**Job:** the upright axis of a honey extractor's wire basket. It carries the basket's weight, guides it and takes the drive, and it must lift out with the basket.

**Heights are from the floor of the lower bearing.**
- Lower bearing: plastic sleeve, bore 14 mm, straight for 29 mm, then a funnel up to 34 mm.
- Drive socket, lowered from above: bore 14 mm from 470 to 508 mm, where it is closed. Its mouth opens to 18.5 mm. Slots 5.4 mm wide run up to 490 mm and drive a 5 × 20 mm cross pin.
- Before the socket arrives, the shaft's top may lean up to 7 mm.
- Bent rods of 5 mm are welded round it at about 83, 93, 448 and 458 mm; they are bent for a 14 mm shaft.

**Loads:** 160 N down, 56 N sideways near mid-height, 3.8 Nm, 280 rpm.

**Surroundings:** honey, rinse water. 1,500 a year.

Honey and welding both point to 304. Bright bar of 14 mm suits the bent rods as it comes, so only the ends are turned.

Both ends are 13.7 mm over 36 mm, which gives 0.3 mm of play in the sleeve and in the socket. That play over 29 mm of bearing lets the top lean about 5 mm, so the top needs a lead-in. It tapers to 4 mm over the last 9 mm, and a tip of that size still enters the 18.5 mm mouth when it is 7 mm off.

The length is 504 mm. This leaves 4 mm below the socket's closed end, so the weight stays on the sleeve's floor. The pin's hole lies 24 mm from the top, at 480 mm, within the slots.

Bending is mild: 56 N midway on a 475 mm span gives 6.7 Nm, or 25 MPa. The hole is drilled in a jig after turning.

The model, in OpenSCAD:

```openscad
// Basket shaft.

$fn = 96;

SHAFT_D = 14;
SHAFT_L = 504;
SHAFT_TIP = 4;
SHAFT_CONE = 9;  // its pointed top finds the socket
JOURNAL_PLAY = 0.3;
SOCKET_PLAY = 0.3;
JOURNAL_L = 36;
PIN_D = 5;
PIN_DROP = 24;

module shaft() {
    journal_r = (SHAFT_D - JOURNAL_PLAY) / 2;
    r = (SHAFT_D - SOCKET_PLAY) / 2;
    chamfer = 1;

    rotate_extrude()
        polygon([
            [0, 0],
            [journal_r - chamfer, 0],
            [journal_r, chamfer],
            [journal_r, JOURNAL_L],
            [SHAFT_D / 2, JOURNAL_L],
            [SHAFT_D / 2, SHAFT_L - JOURNAL_L],
            [r, SHAFT_L - JOURNAL_L],
            [r, SHAFT_L - SHAFT_CONE],
            [SHAFT_TIP / 2, SHAFT_L],
            [0, SHAFT_L],
        ]);
}

module pin_hole() {
    translate([0, 0, SHAFT_L - PIN_DROP])
        rotate([90, 0, 0])
            cylinder(d = PIN_D, h = 2 * SHAFT_D, center = true);
}

difference() {
    shaft();
    pin_hole();
}
```
